On the wrist of a robot arm sits a panel with four keys round a status light. Design the soft piece between the panel and its circuit board. It has to form the keys, pass the light and keep splashes off the board (IP54). We build 800 a year. Heights are from the panel's underside.

- Panel: 2 mm thick, with four 6.4 mm holes on a 24 mm circle at 0°, 90°, 180° and 270°, and a 5.4 mm hole in the middle for the light. Fingers should feel the keys about 1 mm above it.
- Four screw bosses, 4.6 mm across, hang from the panel on the same circle, midway between the keys.
- Board: 33.4 mm across, pulled up against the bosses at −4.5. Under each key is a switch 2.1 mm high that takes 4 N.

Splashes will get through the panel's holes, so the skin under them has to be closed. One piece of translucent silicone, compression moulded, makes skin, keys and light window together.

Each key is 6 mm across and, as moulded, 1.25 mm proud. It hangs in a web 0.6 mm wide and 0.5 thick, which bends easily. A plunger 2.4 mm across stops 0.5 mm above the switch, so the key isn't held down when the pad settles under pressure. This settling, about 0.25 mm, brings the fitted key down to the 1 mm asked for. Moulded only 1 mm proud, it would end up 0.75 mm above the panel, 0.25 mm short.

Round each key and the light stands a bead 1 mm wide, on solid rubber. Free, it rises 0.8 mm past the panel's underside. The screws pull the board up to the bosses and squeeze this away, 15% of the rubber's 5.3 mm. The bosses fix the squeeze, however hard the screws are turned. They pass through 4.7 mm holes outside the beads, so these holes need no seal of their own.

CAD program (OpenSCAD, mm):

```openscad
/* Keypad. A closed skin under each opening of the panel. The beads stand on solid rubber, which the board presses up; the bosses pass outside them. */

$fn = 96;
eps = 0.01;

PANEL_T = 2;
KEY_R = 12;
KEY_D = 6;
LIGHT_D = 5;
KEY_PROUD = 1.25;  // proud as moulded; about 1 once the pad has settled
KEY_BOARD_D = 33.4;
KEY_BOSS_D = 4.6;
KEY_BOSS_L = 4.5;
SWITCH_H = 2.1;
// a thin web and a sealing bead round each key
MAT_GAP = 0.3;
WEB_W = 0.6;
WEB_T = 0.5;
BEAD_W = 1;
BEAD_SQUEEZE = 0.8;
PLUNGER_GAP = 0.5;  // the keys settle by about half of it as the beads are squeezed

function polar(r, angle, z = 0) = [r * cos(angle), r * sin(angle), z];
function spaced(count, phase = 0) = [for (k = [0 : count - 1]) (k + phase) * 360 / count];

key_places = [for (a = spaced(4)) polar(KEY_R, a)];
key_screw_places = [for (a = spaced(4, 0.5)) polar(KEY_R, a)];
openings = concat([for (p = key_places) [KEY_D, p]], [[LIGHT_D, [0, 0, 0]]]);  // size, place

// At its free height; the panel's underside is z = 0.
module key_bead(size, r = 0.35) {
    inner = size / 2 + WEB_W;
    rotate_extrude()
        translate([inner, 0])
            hull() {
                translate([0, -MAT_GAP - eps])
                    square([BEAD_W, eps]);
                for (x = [r, BEAD_W - r])
                    translate([x, BEAD_SQUEEZE - r])
                        circle(r);
            }
}

module key(size, r = 0.5) {
    bottom = -MAT_GAP - eps;
    top = PANEL_T + KEY_PROUD;
    rotate_extrude()
        hull() {
            translate([0, bottom])
                square([size / 2, eps]);
            translate([0, bottom])
                square([size / 2 - r, top - bottom]);
            translate([size / 2 - r, top - r])
                circle(r);
        }
}

difference() {
    translate([0, 0, -KEY_BOSS_L])
        cylinder(r = KEY_BOARD_D / 2, h = KEY_BOSS_L - MAT_GAP);

    // room for the switch or the light
    for (o = openings)
        translate(o[1] + [0, 0, -MAT_GAP - WEB_T - KEY_BOSS_L])
            cylinder(r = o[0] / 2 + WEB_W, h = KEY_BOSS_L);

    for (p = key_screw_places)
        translate(p + [0, 0, -KEY_BOSS_L - eps])
            cylinder(r = KEY_BOSS_D / 2 + 0.05, h = KEY_BOSS_L + eps);
}

for (o = openings)
    translate(o[1]) {
        key_bead(o[0]);
        key(o[0]);
    }

// plunger
for (p = key_places)
    translate(p + [0, 0, -(KEY_BOSS_L - SWITCH_H - PLUNGER_GAP)])
        cylinder(r = 1.2, h = KEY_BOSS_L - SWITCH_H - PLUNGER_GAP);
```
